Round the bottom housing of a glass kettle runs a bright trim band, which has to be earthed because mains leads pass behind it. Its seat has a radius of 75.5 mm, is 24.5 mm high and ends below at a lip of 76 mm radius; two slots 1.6 mm wide go through the housing's wall, 12.6 mm to either side of the handle's centre plane and turned 11 degrees to it, and from about 7.5 mm above the seat's lower edge the handle hides 13.5 mm to either side. The earth lead comes with a 4.8 mm push-on receptacle, inside the wall and 6.5 mm above the seat's lower edge. Wet hands and steam reach the band daily, and 200,000 are needed a year.

The lip stands 0.5 mm proud of the seat, so strip 0.5 mm thick lies flush with it. I choose stainless steel 304, which stays bright in steam, and stamp, roll and polish it. At 24.2 mm the band is 0.3 mm narrower than its seat and drops in without forcing.

Both ends are folded inward, with an inside radius of 0.6 mm and a straight leg of 1.5 mm. They hook into the housing's slots, and the handle hides the seam except for its lowest 7.5 mm or so.

For the earth I let one end run on as a tab 4.8 mm wide and 7 mm long, centred 6.5 mm above the seat's lower edge. The receptacle pushes straight onto it inside the wall. The tab is one piece with the band, so there is no weld or rivet in the earth path.

The model, in FreeCAD:

```python
"""Foot band."""

import math

import FreeCAD as App
import Part
from FreeCAD import Vector

BAND_T = 0.5
HOOK_FLAT = 1
HOOK_R = 0.6
HOOK_LEG = 1.5
FOOT_BAND_GAP = 11
BAND_PLAY = 0.3  # a band is so much narrower than its seat
EARTH_TAB_L, EARTH_TAB_Z, TAB_W = 7, 6.5, 4.8  # push-on tab at one end of the foot band
BASE_R = 76
SEAT_R = BASE_R - BAND_T
FOOT_BAND_H = 24.5


def band(radius, height, gap):
    """An open ring of strip whose ends are folded inward."""

    def at(side, x, y):
        """A point at one end of the ring: x outward, y into the gap."""
        a = math.radians(side * gap)
        y *= -side
        return Vector(x * math.cos(a) - y * math.sin(a), x * math.sin(a) + y * math.cos(a), 0)

    outer = radius + BAND_T
    bend = radius - HOOK_R  # where the folds end and the legs begin
    tip = bend - HOOK_LEG
    leg_in = HOOK_FLAT + HOOK_R
    leg_out = leg_in + BAND_T

    def line(a, b):
        return Part.LineSegment(a, b).toShape()

    def arc(a, b, c):
        return Part.Arc(a, b, c).toShape()

    def fold_mid(side, r):
        """The middle of a fold of radius r."""
        d = r * math.sqrt(0.5)
        return at(side, bend + d, HOOK_FLAT + d)

    fold_in = HOOK_R
    fold_out = HOOK_R + BAND_T
    wire = Part.Wire([
        # the inner face
        line(at(1, tip, leg_in), at(1, bend, leg_in)),
        arc(at(1, bend, leg_in), fold_mid(1, fold_in), at(1, radius, HOOK_FLAT)),
        line(at(1, radius, HOOK_FLAT), at(1, radius, 0)),
        arc(at(1, radius, 0), Vector(-radius, 0, 0), at(-1, radius, 0)),
        line(at(-1, radius, 0), at(-1, radius, HOOK_FLAT)),
        arc(at(-1, radius, HOOK_FLAT), fold_mid(-1, fold_in), at(-1, bend, leg_in)),
        line(at(-1, bend, leg_in), at(-1, tip, leg_in)),
        # then the outer
        line(at(-1, tip, leg_in), at(-1, tip, leg_out)),
        line(at(-1, tip, leg_out), at(-1, bend, leg_out)),
        arc(at(-1, bend, leg_out), fold_mid(-1, fold_out), at(-1, outer, HOOK_FLAT)),
        line(at(-1, outer, HOOK_FLAT), at(-1, outer, 0)),
        arc(at(-1, outer, 0), Vector(-outer, 0, 0), at(1, outer, 0)),
        line(at(1, outer, 0), at(1, outer, HOOK_FLAT)),
        arc(at(1, outer, HOOK_FLAT), fold_mid(1, fold_out), at(1, bend, leg_out)),
        line(at(1, bend, leg_out), at(1, tip, leg_out)),
        line(at(1, tip, leg_out), at(1, tip, leg_in)),
    ])
    return Part.Face(wire).extrude(Vector(0, 0, height - BAND_PLAY))


# takes the band's earth lead
earth_tab = Part.makeBox(
    EARTH_TAB_L + 0.5,
    BAND_T,
    TAB_W,
    Vector(
        SEAT_R - HOOK_R - HOOK_LEG - EARTH_TAB_L,
        -(HOOK_FLAT + HOOK_R + BAND_T),
        EARTH_TAB_Z - TAB_W / 2,
    ),
)
earth_tab.rotate(Vector(0, 0, 0), Vector(0, 0, 1), FOOT_BAND_GAP)

result = band(SEAT_R, FOOT_BAND_H, FOOT_BAND_GAP).fuse(earth_tab).removeSplitter()
Part.show(result)
```
